Design the white collar that hides the waist of a reception robot, between its fixed base and its moving torso. Heights are from the floor; y runs rearward from the robot's centre, in mm.

It stands on the base cover's flat top, which slopes up 13° to the rear and passes z 360 at y 0. Its foot line reaches x ±206, y −234 in front and y 142 behind. It is bonded there. The top's outer edge is rounded, and in the middle of the front the flat ends at about y −226.

The torso's chest shield comes down inside it to a tip at y −172, z 462. The torso turns ±30° about a vertical axis at y −45, and bows up to 12° forward about a cross axis at y −10, z 610. Keep about 10 mm from the shield in every pose. The shield's rim carries a rubber safety edge, which takes up 3.5 mm of that gap and stops the torso when it touches a hand.

Visitors will touch it and lean on it, so it must be smooth, with no sharp upper edge. Five a year, indoors.

A bow of 12° swings the shield's tip back to about y −138 and down to z 432, inside the skirt. So the front can stay low, with its crest at z 456. The sides rise to 548 to cover the waist, and the rear drops again to 440. With the torso turned 30° and bowed 12°, the shield's rim comes within about 10 mm of the lip at the side. A hand over the lip can be caught there, so the robot mustn't run without the shield's safety edge.

At five a year I vacuum form it from ABS over a raised tool, leaving a 3 mm wall, and paint it. That process needs a shape that narrows upward. The foot is the widest part, and the wall leans in by 13 mm at front and rear and 8 mm at the sides over the first 26 mm of height.

At the top the wall rolls inward on an 8 mm radius and ends in a short lip. The roll stiffens the free edge and gives hands a round surface. The tool has a saddle-shaped top, and a router cuts the sheet out along the lip. Left square, that cut would put a sharp corner 1.5 mm inside the crest, where hands lie. So both corners of the cut are rounded to 1 mm before painting. The foot is trimmed to the sloping plane, but it doesn't sit flat all round. In the middle of the front it stands over the rounded edge of the base's top, with a gap of up to about 1.5 mm, which a thin glue line doesn't bridge. So I bed the foot in gap-filling adhesive, with a 5 mm fillet of it round the inside, and wipe it flush outside. That bonds the skirt along the front too, where visitors lean on it.

The part in CadQuery (millimetres):

```python
"""Skirt. Its foot is bedded in gap-filling adhesive, which fills up to 1.5 over the step's rounded front edge."""

import math
import cadquery as cq

SHELL = 3
STEP_Z, STEP_SLOPE = 360, 13  # the step under the skirt rises toward the rear
SKIRT = [(0, -234, 0, -212, 456), (64, -231, 52, -211, 466), (122, -218, 101, -202, 497), (166, -192, 141, -182, 528), (195, -150, 173, -146, 546), (206, -98, 188, -99, 548),
         (206, -36, 185, -47, 526), (189, 28, 162, 9, 493), (149, 86, 125, 60, 462), (84, 128, 72, 100, 444), (0, 142, 0, 112, 440)]
SKIRT_FLARE, SKIRT_ROLL, SKIRT_LIP = (13, 8, 26), 8, 9.5  # flare: in the middle, at the sides, its height; the lip stays 10 from the shield's rim at any turn and bow
SKIRT_KNOTS = [0, 12, 24, 31, 45, 65, 89, 107, 113, 118, 123, 128, 130]
SKIRT_EDGE_R = 1  # on both corners of the lip's cut


def curve(rows):
    """A natural cubic spline through rows of numbers, as a function of 0 to 1 along it."""
    steps = [math.dist(a, b) for a, b in zip(rows, rows[1:])]
    knots, lean, bend = [0], [0], [[0] * len(rows[0])]
    for step in steps:
        knots.append(knots[-1] + step)
    for a, b, c, g, h in zip(rows, rows[1:], rows[2:], steps, steps[1:]):
        pivot = 2 * (g + h) - g * lean[-1]
        bend.append([(6 * ((w - v) / h - (v - u) / g) - g * m) / pivot for u, v, w, m in zip(a, b, c, bend[-1])])
        lean.append(h / pivot)
    bend.append(bend[0])
    for k in range(len(rows) - 2, 0, -1):
        bend[k] = [m - lean[k] * n for m, n in zip(bend[k], bend[k + 1])]

    def at(t):
        k = min(max(sum(knot <= t * knots[-1] for knot in knots) - 1, 0), len(steps) - 1)
        f, h = (t * knots[-1] - knots[k]) / steps[k], steps[k]
        return tuple(u + f * (v - u) - f * (1 - f) * h * h / 6 * ((2 - f) * m + (1 + f) * n) for u, v, m, n in zip(rows[k], rows[k + 1], bend[k], bend[k + 1]))
    return at


def inset(grid, depth):
    """The net of points that lies depth inside a net whose rows rise and run anticlockwise."""
    def moved(i, j):
        row, n = grid[i], len(grid[i])
        across = row[min(j + 1, n - 1)] - row[max(j - 1, 0)]
        up = (grid[min(i + 1, len(grid) - 1)][j] - row[j]).normalized() if i == 0 else (row[j] - grid[i - 1][j]).normalized()
        if 0 < i < len(grid) - 1:
            up += (grid[i + 1][j] - row[j]).normalized()
        return row[j] - across.cross(up).normalized() * depth
    return [[moved(i, j) for j in range(len(row))] for i, row in enumerate(grid)]


def wall_between(outer, inner, knots):
    """A wall lofted between two nets of points."""
    lines = [[cq.Edge.makeSpline(row, parameters=knots) for row in rows] for rows in zip(outer, inner)]
    return cq.Solid.makeLoft([
        cq.Wire.assembleEdges([a, cq.Edge.makeLine(a.endPoint(), b.endPoint()), b, cq.Edge.makeLine(b.startPoint(), a.startPoint())])
        for a, b in lines
    ])


STEP = cq.Plane((0, 0, STEP_Z), (1, 0, 0), (0, -math.sin(math.radians(STEP_SLOPE)), math.cos(math.radians(STEP_SLOPE))))


def skirt_ribs(depth=0):
    """Ribs of the skirt's left half in the step's frame: from the foot over the flare and the rolled rim to the lip."""
    whole, ribs, up = curve([(-a, b, -c, d, e) for a, b, c, d, e in SKIRT[:0:-1]] + SKIRT + [(-a, b, -c, d, e) for a, b, c, d, e in SKIRT[-2::-1]]), [], cq.Vector(0, 0, 1)
    for k in range(-1, 26):
        x, y, *top = whole((1 + k / 24) / 3)
        foot, top = cq.Vector(x, y / STEP.yDir.y, 0), STEP.toLocalCoords(cq.Vector(*top))
        ahead, behind = (cq.Vector(*whole((1 + (k + way) / 24) / 3)[:2]) for way in (0.5, -0.5))
        inward = up.cross(ahead - behind).normalized()
        flare, wall = foot + inward * (SKIRT_FLARE[0] * inward.y ** 2 + SKIRT_FLARE[1] * inward.x ** 2) + up * SKIRT_FLARE[2], top - up * SKIRT_ROLL
        rib = [foot, *(foot + (flare - foot) * f - inward * bow for f, bow in ((0.4, 0), (0.8, 0), (1.02, 0.7))), *(flare + (wall - flare) * f for f in (0.16, 0.4, 0.7, 0.92))]
        rib += [wall + (inward * (1 - math.cos(a)) + up * math.sin(a)) * SKIRT_ROLL for a in map(math.radians, (12, 38, 64, 90))]
        ribs.append(rib + [top + inward * SKIRT_LIP - up * 0.4])
    ribs = [list(rib) for rib in zip(*inset(list(zip(*ribs)), depth))][1:-1]
    for rib, outer in zip(ribs, skirt_ribs() if depth else ribs):
        rib[0] -= (rib[1] - rib[0]) * (rib[0].z / (rib[1] - rib[0]).z)
        rib[-1] = cq.Vector(outer[-1].x, outer[-1].y, outer[-1].z - (outer[-2] - rib[-2]).Length ** 2 / (outer[-2] - rib[-2]).z if depth else outer[-1].z)
    for rib in (ribs[0], ribs[-1]):
        rib[:] = [cq.Vector(0, p.y, p.z) for p in rib]
    return ribs


result = (
    cq.Workplane(obj=wall_between(skirt_ribs(), skirt_ribs(SHELL), SKIRT_KNOTS))
    .edges()
    .filter(lambda e: e.BoundingBox().xlen > 100 and e.Center().z > 10)  # the long edges are the foot's two and the lip's two
    .fillet(SKIRT_EDGE_R)
    .mirror("YZ", union=True)
)
```
